A desk lamp needs ballast, hidden in its base. Heights are from the table, radii from the lamp's axis, in mm.
- Mass at least 2 kg, carried low, so that the lamp stands on a 10 degree slope.
- It sits in a thin shell whose inside runs through radius/height 12/60, 17/50.5, 25/49, 25.5/46.5, 33/44.5, 35.5/37.5, 54/32.5 (rounded 28), 59.5/17, 63/15.3, 72.5/14.5 and 72.5/2. Only the shell's flat top, at 60, may be touched; it is clamped there with 2500 N.
- An M8 tail comes down the axis to height 20, threaded over its last 14 mm. It takes a 0.5 mm washer and a nut 13 mm across flats and 6.8 mm high, tightened from below with a socket spanner.
- A 2 mm pad is glued underneath.
- Dry rooms; 1,000 a year.

The shell encloses about 460 cm³ above the pad; less the gap around the weight, the nut's recess and the tail's hole, about 357 cm³ is left to fill. Concrete would give 0.8 kg there; grey iron gives about 2.6 kg, and sand casting suits a plain round lump at this number.

The flank follows the shell's steps and stays 2 mm or more inside it away from the crown, which leaves room for draft and rough casting skin. Most of the iron lies in the wide lower part. The underside is at 2 mm, on the pad.

The crown has to be true: an 18 mm flat at height 60, faced on a lathe, where the clamp force passes through the shell. An 8.2 mm hole clears the tail.

The nut sits in a recess 30 mm wide that ends at height 30. That leaves room for the spanner, puts the nut well onto the thread, and keeps 30 mm of solid iron between nut and crown. Paint stops rust.

CAD program (FreeCAD, mm):

```python
"""Weight."""

import math

import FreeCAD as App
import Part
from FreeCAD import Vector

CROWN_Z = 60
TAIL_HOLE = 8.2
PAD_T = 2
WEIGHT_D, WEIGHT_RIM, CROWN_R = 141, 11.5, 9
WEIGHT_FLANK = [(WEIGHT_D / 2, WEIGHT_RIM, 0), (56.5, 13, 3), (52, 30, 26), (33, 35, 3), (30, 42.5, 6), (15, 46.5, 6), (CROWN_R, CROWN_Z, 0)]
RECESS_D, RECESS_Z = 30, 30  # room for the nut and its spanner


def rod(d, z0, z1):
    """A cylinder on the axis."""
    return Part.makeCylinder(d / 2, z1 - z0, Vector(0, 0, z0))


def outline(profile):
    """The half section, with each corner of the flank rounded to its own radius."""
    points = [Vector(x, 0, z) for x, z, r in profile]
    edges = []
    start = points[0]
    for i in range(1, len(profile) - 1):
        corner, r = points[i], profile[i][2]
        back = (points[i - 1] - corner).normalize()
        ahead = (points[i + 1] - corner).normalize()
        half = back.getAngle(ahead) / 2
        setback = r / math.tan(half)
        arc_start = corner + back * setback
        arc_mid = corner + (back + ahead).normalize() * (r / math.sin(half) - r)
        arc_end = corner + ahead * setback
        edges.append(Part.LineSegment(start, arc_start).toShape())
        edges.append(Part.Arc(arc_start, arc_mid, arc_end).toShape())
        start = arc_end
    rest = [start, points[-1], Vector(0, 0, CROWN_Z), Vector(0, 0, PAD_T), Vector(WEIGHT_D / 2, 0, PAD_T), points[0]]
    edges += Part.makePolygon(rest).Edges
    return Part.Face(Part.Wire(edges))


result = (
    outline(WEIGHT_FLANK)
    .revolve(Vector(0, 0, 0), Vector(0, 0, 1), 360)
    .cut(rod(RECESS_D, PAD_T, RECESS_Z))
    .cut(rod(TAIL_HOLE, RECESS_Z, CROWN_Z))
)
Part.show(result)
```
